- Joins the still end of a vacuum bellows to a valve flange, with a moving rod passing through. Inside is a chamber at 1e-6 Pa, outside is room air.
- Datum: the floor of the flange's recess, on the rod's axis.
- Recess: 76 x 54 mm, corners 12 mm, 10 mm deep. Its floor has a 43.2 mm counterbore in the middle and M4 threads at ±30.5 by ±9 mm.
- Bellows: 52 mm outside, 38 mm inside, folds of 0.1 mm sheet. It begins 6 mm above the floor, and its outer rim takes a laser edge weld.
- Rod: 36 mm thick. It slides, and rocks 1.4 degrees about an axis 30 mm above the floor.
- The joint to the flange must be vacuum tight, survive a 150 °C bake and come apart for service.
- 400 a year.

The ring needs a thin edge for the weld and a stiff base for the seal. I mill it from 316L, which welds cleanly and suits vacuum.

The base is 4 mm thick: a 74 mm disc with flats 53 mm apart, which drops into the recess. Four 4.5 mm holes match the threads. An M4 head there stays 2.3 mm clear of the bellows.

Below, a groove 2.7 mm wide and 1.5 mm deep on a 47 mm circle squeezes a 2 mm O-ring by 25%. Its inner edge, at 44.3 mm, stays outside the counterbore.

Above, a 48 mm neck carries a lip 52 mm across and only 0.5 mm thick. The 1.5 mm gap under it keeps the weld's heat out of the base and lets a side cutter in.

The bore is 38.6 mm. At the floor the rod swings 30 x tan 1.4° = 0.7 mm, within 1.3 mm of radial room.

The model, in build123d:

```python
"""Fixed ring."""

from build123d import *

CLEAR = {2.5: 2.7, 3: 3.4, 4: 4.5, 5: 5.5, 6: 6.6, 8: 9}
ROD_HOLE = 38.6
BELLOWS_OD = 52
LIP_H, LIP_T, LIP_ROOT = 2, 0.5, 48
RING_D = 74
RING_W = 53
RING_T = 4
RING_SCREW = (30.5, 9)
FACE_SEAL_D, FACE_GROOVE_W, FACE_GROOVE_DEPTH = 47, 2.7, 1.5
UP = (Align.CENTER, Align.CENTER, Align.MIN)
DOWN = (Align.CENTER, Align.CENTER, Align.MAX)
X = Vector(1, 0, 0)
Y = Vector(0, 1, 0)
SIDES = (-1, 1)
RING_SCREWS = [(s * RING_SCREW[0], t * RING_SCREW[1]) for s in SIDES for t in SIDES]


def facing(normal, point):
    """A place whose z axis is the outward normal of a face."""
    return Plane(point, x_dir=Y if normal.X else X, z_dir=normal).location


def on(normal, points):
    return Locations(*[facing(normal, point) for point in points])


def face_groove(d):
    Cylinder((d + FACE_GROOVE_W) / 2, FACE_GROOVE_DEPTH, align=DOWN, mode=Mode.SUBTRACT)
    Cylinder((d - FACE_GROOVE_W) / 2, FACE_GROOVE_DEPTH, align=DOWN)


with BuildPart() as ring:
    with BuildSketch(Plane.YZ):
        Circle(RING_D / 2)
        Rectangle(RING_D, RING_W, mode=Mode.INTERSECT)
        with Locations(*RING_SCREWS):
            Circle(CLEAR[4] / 2, mode=Mode.SUBTRACT)
    extrude(amount=RING_T)
    with on(X, [(RING_T, 0, 0)]):
        Cylinder(LIP_ROOT / 2, LIP_H, align=UP)
    with on(X, [(RING_T + LIP_H, 0, 0)]):
        Cylinder(BELLOWS_OD / 2, LIP_T, align=DOWN)
    with on(-X, [(0, 0, 0)]):
        face_groove(FACE_SEAL_D)
        Hole(ROD_HOLE / 2)

result = ring.part
```
